Needed: a spacer between a small converter board and the protected top of a battery cell, in a pack worn by an insect. Fifty a year.

Datum: middle of the board's front edge, x toward the rear.

- Board: 18 mm long, 13 mm wide, flat underneath.
- The cell below spans y = -3.4 to 6.6 mm along the board's whole length.
- Terminal legs, 0.8 mm thick, come up to 0.4 mm through the board at (1.3, -0.75), (1.3, 2.75), (16.6, 1.55) and (16.6, 5.05). Their solder hangs less than 0.5 mm below the board.
- Legs and solder must touch neither the spacer nor the surface below. Keep 0.6 mm clear round each leg and 0.2 mm beneath the solder.
- Tightening the terminals' screws pushes on the board; it must not sink.
- It must hold to both faces without screws.

The board must not sink when someone turns a screw, or its legs would reach the cell. That rules out foam. I choose hard PET sheet, 0.75 mm thick, with adhesive on both faces: it leaves at least 0.25 mm under the solder.

The outline runs the board's full 18 mm, from y = -3.4 mm, flush with the cell's edge, to 6.1 mm. Beyond y = -3.4 mm the board overhangs, since there is no cell under it.

Each leg gets a relief 2.2 mm wide, which leaves 0.7 mm round the leg. The reliefs run in from the nearer end, so they are open slots, and tongues 1.3 mm wide between them still support the board close to the terminals. The outermost relief would reach y = 6.15 mm, past the spacer's own edge, so it takes the whole corner away. Laser cutting follows this outline without a die, and all corners are rounded to 0.5 mm.

The part in build123d (millimetres):

```python
"""Converter pad."""

from build123d import *

PAD_CORNER = 0.5
CONVERTER_PAD_Y, CONVERTER_PAD_T, RELIEF_W = (-3.4, 6.1), 0.75, 2.2  # a hard spacer, with a relief round each terminal's leg and its solder
CONVERTER_L = 18
BLOCK_PITCH = 3.5
BLOCKS = {"front": ((1.3, 1), 180, 11, 1.6, 1.1), "rear": ((16.6, 3.3), 0, 5, 0.6, 2.1)}
BLOCK_HOLES = {end: [(x, y + way * BLOCK_PITCH / 2) for way in (1, -1)] for end, ((x, y), *_) in BLOCKS.items()}


def converter_pad_outline():
    """In the converter's frame. A relief runs in from the nearer end to each leg, and the last takes the corner with it."""
    (left, right), half = CONVERTER_PAD_Y, RELIEF_W / 2
    (x, outer), (_, inner) = BLOCK_HOLES["rear"]
    rear = [(CONVERTER_L, inner - half), (x - half, inner - half), (x - half, inner + half), (CONVERTER_L, inner + half), (CONVERTER_L, outer - half), (x - half, outer - half), (x - half, right)]
    front = [point for x, y in BLOCK_HOLES["front"] for point in ((0, y + half), (x + half, y + half), (x + half, y - half), (0, y - half))]
    return [(0, left), (CONVERTER_L, left), *rear, (0, right), *front]


with BuildPart() as spacer:
    with BuildSketch() as outline:
        Polygon(*converter_pad_outline(), align=None)
        fillet(outline.vertices(), PAD_CORNER)
    extrude(amount=CONVERTER_PAD_T)

result = spacer.part
```
